Behind a robot vacuum's filter, air must turn down into the fan through a flat duct. The duct's floor exists, in ABS; this is its upper half. Datum: the fan's axis and the floor's upper face.
- Filter opening: 76 wide, from 0 to 20 high. A foam ring, 81 × 25 outside and 73 × 17 inside, is glued to the duct's front edge, 38.5 ahead of the axis.
- Fan inlet: 26 mm across, in the floor on the axis.
- The floor has a raised tongue, 1 mm high, to locate this part. Its outer edge runs taut round a 17.7 radius on the axis and 2.7 radii at 36 to either side, 32.5 ahead, then straight on to 37.5 ahead.
- The joint must be airtight and permanent.
- A fixed plate lies 22.6 above the floor.
- Suction inside: up to 15 kPa.
- 100,000 a year.

To pass the filter's full height under a plate at 22.6 mm, the hood has 20.2 mm inside and a 2 mm roof, 22.2 in all. That leaves 0.4 mm under the plate. A moulding this high strays by about 0.15 mm: with 20.5 mm inside only 0.1 mm would be left, and a tall hood would press on the plate. At 20.2 mm even a low one, 20.05 inside, passes the filter's 20. Its mouth is 77.8 mm wide, so the frame doesn't mask the filter. From there the walls narrow to an inside radius of 17.9 mm round the fan's axis and lead the air to the inlet.

The walls are 1.9 mm thick at the foot and 2.3 at the roof, from draft on both faces. They stand 0.2 mm outside the floor's tongue. ABS welds to a floor of the same plastic, which makes the joint airtight without a gasket. The open front reaches down to the foot, so a straight pull forms everything.

The weak place is the roof's front edge, which spans the mouth unsupported. Taken as a strip with fixed ends, it sags about 1 mm at 15 kPa, and more if the walls give. That needs a test with the filter blocked.

CAD program (CadQuery, mm):

```python
"""Duct hood. The fan's axis stands at x = 0, y = 100 and the floor's upper face at z = 50; the filter lies toward -y."""

import math
import cadquery as cq

DRAFT = 0.6
CEILING = 72.6
FILTER_W = 76
FAN = (0, 100)
DUCT_Y = 61.5
DUCT_Z = 48
DUCT_TOP = CEILING - 0.4  # a hood moulded 0.15 too tall still clears the plate


def polar(r, angle, about=(0, 0)):
    return (about[0] + r * math.cos(math.radians(angle)), about[1] + r * math.sin(math.radians(angle)))


def bearing_to(a, b):
    return math.degrees(math.atan2(b[1] - a[1], b[0] - a[0]))


def duct_outline(z=0, inset=0, front=DUCT_Y):
    half = FILTER_W / 2 + 3
    right, left = (half - 5, DUCT_Y + 6), (5 - half, DUCT_Y + 6)
    r, s = 5 - inset, 20 - inset
    normal = bearing_to(right, FAN) - math.degrees(math.acos((r - s) / math.dist(right, FAN)))
    return (
        cq.Workplane("XY", origin=(0, 0, z))
        .moveTo(inset - half, front)
        .lineTo(half - inset, front)
        .lineTo(half - inset, DUCT_Y + 6)
        .threePointArc(polar(r, normal / 2, right), polar(r, normal, right))
        .lineTo(*polar(s, normal, FAN))
        .threePointArc(polar(s, 90, FAN), polar(s, 180 - normal, FAN))
        .lineTo(*polar(r, 180 - normal, left))
        .threePointArc(polar(r, 180 - normal / 2, left), (inset - half, DUCT_Y + 6))
        .close()
    )


height = DUCT_TOP - 2 - (DUCT_Z + 2)

# The walls narrow downward from the roof, the cavity narrows upward
walls = duct_outline().extrude(height, taper=DRAFT).mirror("XY").translate((0, 0, DUCT_TOP - 2))
roof = duct_outline(DUCT_TOP - 2).extrude(2)
cavity = duct_outline(DUCT_Z + 2, 2.1, DUCT_Y - 3).extrude(height, taper=DRAFT)

result = walls.union(roof).cut(cavity)
```
